Design the lever that frees a prosthetic hand's ratchet: it drops in front of two pawls' tails when they take load, and a horn lifts it again as the hand opens. In its raised place, in mm from the wrist axle (first toward the back of the hand, then up, in a frame tipped 15 degrees toward the palm), it turns on a bronze hub with a 3.5 mm seat at (-15.2, 29.9), holds one 2 mm steel pin for the pawls at (-1.8, 37.7) and one for the horn at (-12.8, 22.2), which stand out 6.5 and 4.5 mm toward the thumb, and is pressed down at (4.2, 39.6) by a coil spring of 2.6 mm bore. After dropping 14.5 degrees it must rest on the edge of a 1.5 mm plate in its own plane, whose round end has a radius of 3.2 about (1.3, 29), and a finger's pull rod needs a free circle of radius 5.5 about (-10.2, 41.6); allow 5 N on either pin, greased, 150 a year.

All motions run in parallel planes, so a flat lever will do, with pins that reach sideways to the pawls and the horn. It is cut by laser from hard 301 strip and reamed. The thickness is 1.5 mm, like the plate on which it lands, so the two meet edge to edge.

The hub and both pins are pressed in. The pin holes are reamed to 1.98 mm for 2 mm pins, with at least 0.9 mm of steel round them.

The underside is straight and tilted by 14.5 degrees in the raised place. When the lever has dropped, it lies level on top of the plate's round end, 32.2 mm up.

For the spring a spigot 1.1 mm wide and 1.6 mm long stands on the upper edge. Its corners measure 1.9 mm across and clear the 2.6 mm bore.

A hollow of 6 mm radius in the back gives the pull rod its room. It leaves a neck of 1.5 mm, where 5 N on the pawls' pin, 9.2 mm away, cause about 80 MPa in bending. At the pin's end, 7.25 mm beside the middle of the lever's thickness, they also twist the neck with about 50 MPa. Together that counts as about 120 MPa, which hard 301 bears easily.

The part in CadQuery (millimetres):

```python
"""Release cam. Its finger drops in front of the pawls' tails, its straight underside lands on the plate's round end, and the horn lifts it again by its toe."""

import math
import cadquery as cq

TIGHT = 0.02
PIN = 2
PLATE = 1.5
PAWL_AT = 29
PAWL_HUB_R = 3.2
CAM_SEAT = (4.2, 39.6)
SEAT_SPIGOT = (1.1, 1.6)
CAM_AT = (-15.2, 29.9)
CAM_FINGER = (-1.8, 37.7)
CAM_TOE = (-12.8, 22.2)
CAM_DROP = 14.5
CAM_HOLLOW = (-10.2, 41.6, -6)  # in its back, for the finger's pull rod when the hand is shut
CAM_HUB_SEAT = 3.5


def turned(point, angle, about=(0, 0)):
    c, s, y, z = math.cos(math.radians(angle)), math.sin(math.radians(angle)), point[0] - about[0], point[1] - about[1]
    return (about[0] + y * c - z * s, about[1] + y * s + z * c, *point[2:])


def belt(*rounds):
    """The outline of a belt laid anticlockwise round circles (u, v, r). Without r it is a corner; a negative r is a hollow."""
    rounds = [(*c, 0)[:3] for c in rounds]
    pairs = list(zip(rounds, rounds[1:] + rounds[:1]))
    ways = [math.atan2(b[1] - a[1], b[0] - a[0]) - math.acos((a[2] - b[2]) / math.dist(a[:2], b[:2])) for a, b in pairs]
    on = lambda c, way: (c[0] + c[2] * math.cos(way), c[1] + c[2] * math.sin(way))
    outline = cq.Workplane("XY").moveTo(*on(rounds[0], ways[-1]))
    for k, (a, b) in enumerate(pairs):
        if a[2]:
            sweep = (ways[k] - ways[k - 1]) % math.copysign(math.tau, a[2])
            outline = outline.threePointArc(on(a, ways[k] - sweep / 2), on(a, ways[k]))
        outline = outline.lineTo(*on(b, ways[k]))
    return outline.close()


(u, v), (wide, long), floor = CAM_SEAT, SEAT_SPIGOT, PAWL_AT + PAWL_HUB_R
underside = [turned(c, CAM_DROP, CAM_AT) for c in ((-9, floor - 3, -3), (u + 2.2, floor))]
seat = [(u + 1.7, v), (u + wide / 2, v), (u + wide / 2, v + long), (u - wide / 2, v + long), (u - wide / 2, v), (u - 3, v)]

result = (
    belt((*CAM_AT, 3.1), (*CAM_TOE, 2), *underside, *seat, (*CAM_FINGER, 2), CAM_HOLLOW)
    .pushPoints([CAM_AT])
    .circle(CAM_HUB_SEAT / 2)
    .pushPoints([CAM_FINGER, CAM_TOE])
    .circle((PIN - TIGHT) / 2)
    .extrude(PLATE)
)
```
